This is the servo's last gear and its output shaft. Z 0 is its lower face, on its axis; millimetres. A ten-tooth pinion (module 0.5, shift 0.45, tip 6.4) drives it from 8.5 away on +X, Z 0 to 3.95, and must turn 2.3 times as fast. Above that pinion is a 10.4 wide wheel, Z 3.95 to 6.65. The gear room is 12.8 wide. Below, it stands on a fixed shoulder, 5.8 across at Z -0.07, and runs on a 4.4 stub that ends at Z 2.48; above, in a 6.14 bushing, Z 6.98 to 8.33, which also takes upward thrust. A potentiometer shaft, 2.5 with flats 1.5 apart, comes up to Z 4.68 and must follow without play. Horns have the 25-tooth, 5.9 spline, start at Z 9.08 and take a 2.5 self-tapping screw. Two fixed blocks, Z 3.95 to 6.98, begin 4 off the axis, with faces at X 1.1, and limit travel to 90 degrees each way. Stall: 0.256 N m, 24.5 N sideways. Yearly: 100,000.

Wheel, shaft, lug and spline are one acetal moulding, so no joint has to carry the 0.256 N m. The ratio asks for 23 teeth. At module 0.5 they measure 12.4 mm over the tips, just inside the room, with a 3.5 mm face. At the spline's root, round the horn screw's pilot, shear is 16 x 256 x 5.4 / (π x (5.4⁴ - 2.1⁴)) = 8.5 MPa.

The neighbouring wheel passes 3.3 mm from the axis. The collar that thrusts against the bushing has a 3.8 mm radius, so it covers only 110 degrees on the far side and never meets that wheel within the travel. The stop lug grows from the same side, 2.2 mm wide and out to 5.2 mm.

The bore is 4.44 mm, for 0.04 mm of play on the stub. The socket above it is 0.1 mm loose on the potentiometer's flats, and four small ribs crush to take that up. The wheel is cored from above, and three gates sit on its underside.

The part in build123d (millimetres):

```python
"""Output gear. Last wheel, shaft and spline in one piece."""

import math
from collections import namedtuple
from build123d import *

Gear = namedtuple("Gear", "module teeth shift tip_d")
OUTPUT_WHEEL = Gear(0.5, 23, 0.1, 12.4)
PRESSURE_ANGLE, BACKLASH = 20, 0.03
RUNNING_PLAY = 0.04
LEAD_IN, EDGE_BREAK = 0.3, 0.15  # the second where a land is too narrow for the first
END_PLAY = 0.07
PASSING = 0.45
PIN_BOSS_TOP = 17.7
CEILING = 27.8
GEAR_1_FACE, GEAR_2_FACE, GEAR_3_FACE, OUTPUT_FACE = 0.85, 1.3, 2.7, 3.5
GEAR_1_Z = PIN_BOSS_TOP + END_PLAY
GEAR_2_Z = GEAR_1_Z + GEAR_1_FACE + PASSING
GEAR_3_Z = OUTPUT_Z = GEAR_2_Z + GEAR_2_FACE + PASSING
WHEEL_3_Z = OUTPUT_Z + OUTPUT_FACE + PASSING
TRAIN_TOP = WHEEL_3_Z + GEAR_3_FACE
OUTPUT_WEB, OUTPUT_RIM_R = 1.8, 4.1
STUB_D = 4.4
STUB_TOP = 23.3
LUG_W = 2.2
LUG_R = 5.2
COLLAR_R = 3.8
COLLAR_ANGLE = 110
SPLINE_TEETH, SPLINE_D, SPLINE_ROOT_D, SPLINE_Z, SPLINE_TOP = 25, 5.9, 5.4, 29.9, 33
JOURNAL_D = 6.1
HORN_PILOT_D, HORN_PILOT_DEPTH = 2.1, 6
POT_SHAFT_D = 2.5
POT_BLADE = 1.5
POT_TOP = 25.5
BLADE_PLAY, CRUSH_RIB_R, CRUSH_RIB_PITCH, CRUSH = 0.1, 0.3, 1.1, 0.02  # four ribs in the output gear take up the play on the blade


def level(z):
    return Plane.XY.offset(z)


def side_view(points):
    """An outline in X and Z."""
    with BuildSketch(Plane.XZ) as outline:
        Polygon(*points, align=None)
    return outline.sketch


def turned(points, x=0):
    """A half section in radius and Z, to be revolved about the upright at x."""
    return side_view([(x + r, z) for r, z in points])


def polar(r, angle):
    return r * math.cos(angle), r * math.sin(angle)


def teeth(gear, z, gap_first=False, thinning=BACKLASH / 2):
    """Involute spur teeth with round roots at height z; a tooth points along X, or a gap."""
    m, n, pressure = gear.module, gear.teeth, math.radians(PRESSURE_ANGLE)
    base, tip, root = m * n / 2 * math.cos(pressure), gear.tip_d / 2, m * (n / 2 - 1.25 + gear.shift)
    foot = root + 0.25 * m
    start = max(base, foot)

    def half(r):
        roll = math.acos(min(base / r, 1))
        thickness = math.pi / 2 + 2 * gear.shift * math.tan(pressure) - thinning / m
        return thickness / n + math.tan(pressure) - pressure - math.tan(roll) + roll

    pitch, flank = 2 * math.pi / n, (start, (start + tip) / 2, tip)
    with BuildSketch(level(z)) as outline:
        with BuildLine():
            for k in range(n):
                middle = (k + gap_first / 2) * pitch
                for side in (-1, 1):
                    ThreePointArc(*[polar(r, middle + side * half(r)) for r in flank])
                    if start > foot:
                        Line(*[polar(r, middle + side * half(start)) for r in (foot, start)])
                Line(*[polar(tip, middle + side * half(tip)) for side in (-1, 1)])
                ThreePointArc(polar(foot, middle + half(start)), polar(root, middle + pitch / 2), polar(foot, middle + pitch - half(start)))
        make_face()
    return outline.sketch


def socket_hole(d, mouth, floor, x=0, lead_in=LEAD_IN):
    """The half section of a blind hole with a lead-in at its mouth."""
    return turned([(0, mouth), (d / 2 + lead_in, mouth), (d / 2, mouth + math.copysign(lead_in, floor - mouth)), (d / 2, floor), (0, floor)], x)


spline_z, top, collar_top = SPLINE_Z - OUTPUT_Z, SPLINE_TOP - OUTPUT_Z, CEILING - END_PLAY - OUTPUT_Z
floor, bore_top, journal_r = OUTPUT_WEB, STUB_TOP + PASSING - OUTPUT_Z, JOURNAL_D / 2
with BuildPart() as spline:
    pitch, tooth = 2 * math.pi / SPLINE_TEETH, ((SPLINE_ROOT_D, -0.4), (SPLINE_D, -0.14), (SPLINE_D, 0.14), (SPLINE_ROOT_D, 0.4))
    with BuildSketch(level(spline_z)):
        Polygon(*[polar(d / 2, (k + part) * pitch) for k in range(SPLINE_TEETH) for d, part in tooth], align=None)
    extrude(amount=top - spline_z)
    revolve(turned([(0, spline_z), (journal_r, spline_z), (journal_r, top - 0.8), (SPLINE_ROOT_D / 2 - 0.2, top), (0, top)]), Axis.Z, mode=Mode.INTERSECT)
with BuildPart() as gear:
    # Wheel, cored from above
    extrude(teeth(OUTPUT_WHEEL, 0), OUTPUT_FACE)
    revolve(turned([(0, floor), (OUTPUT_RIM_R - 0.2, floor), (OUTPUT_RIM_R, OUTPUT_FACE), (0, OUTPUT_FACE)]), Axis.Z, mode=Mode.SUBTRACT)
    # Shaft and spline
    revolve(turned([(0, floor), (journal_r + 0.1, floor), (journal_r, collar_top - 0.5), (journal_r, spline_z - EDGE_BREAK), (SPLINE_D / 2 + 0.02, spline_z), (0, spline_z)]), Axis.Z)
    add(spline.part)
    # Stop lug, with a higher collar that takes the thrust under the bushing
    with BuildSketch(level(floor)):
        Rectangle(LUG_R, LUG_W, align=(Align.MAX, Align.CENTER))
        Circle(LUG_R, mode=Mode.INTERSECT)
    extrude(amount=TRAIN_TOP - OUTPUT_Z - floor)
    with BuildSketch(Plane.XZ.rotated((0, 0, 180 - COLLAR_ANGLE / 2))):
        Polygon((0, floor), (OUTPUT_RIM_R + 0.2, floor), (OUTPUT_RIM_R + 0.2, OUTPUT_FACE), (COLLAR_R, OUTPUT_FACE), (COLLAR_R - 0.05, collar_top), (0, collar_top), align=None)
    revolve(axis=Axis.Z, revolution_arc=COLLAR_ANGLE)
    # Bore for the deck's stub, ribbed socket for the potentiometer's blade, pilot for the horn screw
    revolve(socket_hole(STUB_D + RUNNING_PLAY, 0, bore_top, lead_in=EDGE_BREAK), Axis.Z, mode=Mode.SUBTRACT)
    with BuildSketch(level(bore_top)):
        Circle((POT_SHAFT_D + BLADE_PLAY) / 2)
        Rectangle(2 * POT_SHAFT_D, POT_BLADE + BLADE_PLAY, mode=Mode.INTERSECT)
        with GridLocations(CRUSH_RIB_PITCH, POT_BLADE + 2 * (CRUSH_RIB_R - CRUSH), 2, 2):
            Circle(CRUSH_RIB_R, mode=Mode.SUBTRACT)
    extrude(amount=POT_TOP - STUB_TOP, mode=Mode.SUBTRACT)
    revolve(socket_hole(HORN_PILOT_D, top, top - HORN_PILOT_DEPTH), Axis.Z, mode=Mode.SUBTRACT)

result = gear.part
```
